The axle joins a gearhead to a robot's wheel and keeps the wheel's side loads off the gearhead. All distances are from the gearhead's face. Its shaft is 14 mm across and 28 long, with a 5 mm key, 20 long, centred at 16. Its 52 mm spigot stands out by 3, so the axle starts at 4. Two 6205 bearings (25 bore, 15 wide) start at 13 and 48, with a spacer between their inner rings; a seal for a 35 mm shaft lies from 66 to 73. The wheel sits against a face at 85, on a 50 mm pilot, with six M8 screws on an 80 mm circle. Torque is 17 N m continuous and 35 at peak, at 100 rpm. In a skid turn 186 N acts sideways at the tyre's 165 mm radius. Water and grit reach the wheel side, where a rubber plug for a 19.5 mm bore closes the axle. The series is 240 a year.

The sideways force bends the axle with 186 × 0.165 = 31 N m, reversing as it turns, so quenched and tempered 42CrMo4 is used. It is turned from bar, with seats and seal land ground. Quenched and tempered alone, the seal land would be too soft for the grit: it would have about 30 HRC, and a lip seal that runs in dirt asks for 55. So the land is induction-hardened from 66 to 73, under the seal, and then ground. 42CrMo4 reaches the 55 HRC this way. The hard layer is to be at least 1 mm deep after grinding; the wall there is 7.75 mm, so its core stays tough.

An M25 lock nut clamps both bearings and their spacer against a 32 mm shoulder at 63. The diameter then grows to the 35 mm seal land. The flange is 98 mm across and 10 thick, tapped for the wheel's screws, with a 49.94 mm pilot before it.

The shaft's bore is 14 mm for 25 mm of length. Beyond it the axle is hollow at 19.5 mm, a radius of 9.75 that clears the keyway's 9.3, so a broach passes right through. In this hollow part the 25 mm seat sees about 32 MPa in bending and 18 in torsion. At 35 N m the key bears 5000 N on 15 by 2 mm, which is 167 MPa.

CAD program (build123d, mm):

```python
"""Axle. Hollow from the flange to the end of the keyway, so that the broach passes right through."""

import math
from build123d import *

DOWN = (Align.CENTER, Align.CENTER, Align.MAX)
CUT = Mode.SUBTRACT
LEAD_IN, SLIP, TIGHT = 0.5, 0.03, 0.01  # chamfer on seats; a slip fit comes off the shaft, a bearing is tight on its shaft (k5)
WHEEL_PCD, WHEEL_PILOT, WHEEL_SCREWS = 80, 50, 6  # six M8 on 80, pilot 50
DRIVE_SHAFT_D = 14
KEY_W = 5
KEYWAY = 9.3
WHEEL_BEARING, BEARING_AT = (25, 52, 15), (13, 48)  # 6205
WHEEL_SEAL = (35, 47, 7)  # its land is induction-hardened to at least 55 HRC, then ground
AXLE_START, AXLE_FLANGE_AT, AXLE_FLANGE_D, AXLE_FLANGE_T = 4, 75, 98, 10
AXLE_SHOULDER, AXLE_HOLLOW = 32, 19.5  # a 6205 asks for a shoulder of 30.6 or more; the hollow clears the broach
AXLE_NUT = (25, 38, 7)
KEYWAY_L = 25


def sin(angle):
    return math.sin(math.radians(angle))


def cos(angle):
    return math.cos(math.radians(angle))


X, Y, Z = Vector(1, 0, 0), Vector(0, 1, 0), Vector(0, 0, 1)


def facing(x, y, z, way):
    """A place whose z axis points that way, and whose x axis stays as near to X as it can."""
    way = Vector(way).normalized()
    across = Y if abs(way.X) > 0.9 else X
    return Plane((x, y, z), x_dir=across - way * across.dot(way), z_dir=way).location


def circle(pcd, count, start=0):
    return [(pcd / 2 * cos(start + k * 360 / count), pcd / 2 * sin(start + k * 360 / count)) for k in range(count)]


def drilled(d, depth):
    """A hole down from each current place."""
    Cylinder(d / 2, depth, align=DOWN, mode=CUT)


def bored(d, depth):
    """A seat with its lead-in."""
    drilled(d, depth)
    Cone(d / 2, d / 2 + LEAD_IN, LEAD_IN, align=DOWN, mode=CUT)


def outline(points, plane=Plane.XY, radius=0):
    with BuildSketch(plane) as sketch:
        turn = sum(a[0] * b[1] - a[1] * b[0] for a, b in zip(points, [*points[1:], points[0]]))
        Polygon(*(points if turn > 0 else points[::-1]), align=None)
        if radius:
            fillet(sketch.vertices(), radius)
    return sketch.sketch


def turned(points):
    """A body of revolution about Z through (diameter, z)."""
    revolve(outline([(d / 2, z) for d, z in points], Plane.XZ), Axis.Z)


def axle_profile():
    seat, land, pilot = WHEEL_BEARING[0] + TIGHT, WHEEL_SEAL[0], WHEEL_PILOT - 2 * SLIP
    relief, shoulder, back, face = BEARING_AT[0] + 0.5, BEARING_AT[1] + WHEEL_BEARING[2], AXLE_FLANGE_AT, AXLE_FLANGE_AT + AXLE_FLANGE_T
    thread = [(23, AXLE_START), (AXLE_NUT[0], AXLE_START + 1), (AXLE_NUT[0], relief), (22.8, relief), (22.8, relief + 3), (seat - 1, relief + 3), (seat, relief + 3.5)]
    flange = [(AXLE_FLANGE_D - 1, back), (AXLE_FLANGE_D, back + 0.5), (AXLE_FLANGE_D, face - 0.5), (AXLE_FLANGE_D - 1, face)]
    return [*thread, (seat, shoulder), (AXLE_SHOULDER, shoulder), (land, shoulder + 2.5), (land, back), *flange, (pilot, face), (pilot, face + 5), (pilot - 2, face + 6)]


profile = axle_profile()
with BuildPart() as axle:
    turned([(0, AXLE_START), *profile, (0, profile[-1][1])])
    with Locations(facing(0, 0, AXLE_START, -Z)):
        bored(DRIVE_SHAFT_D, KEYWAY_L)
    with Locations((0, 0, profile[-1][1])):
        bored(AXLE_HOLLOW, profile[-1][1] - AXLE_START - KEYWAY_L)
    with Locations((0, 0, AXLE_START)):
        Box(KEYWAY, KEY_W, KEYWAY_L, align=(Align.MIN, Align.CENTER, Align.MIN), mode=CUT)
    with Locations(*[(x, y, AXLE_FLANGE_AT + AXLE_FLANGE_T) for x, y in circle(WHEEL_PCD, WHEEL_SCREWS)]):
        drilled(8, AXLE_FLANGE_T)

result = axle.part
```
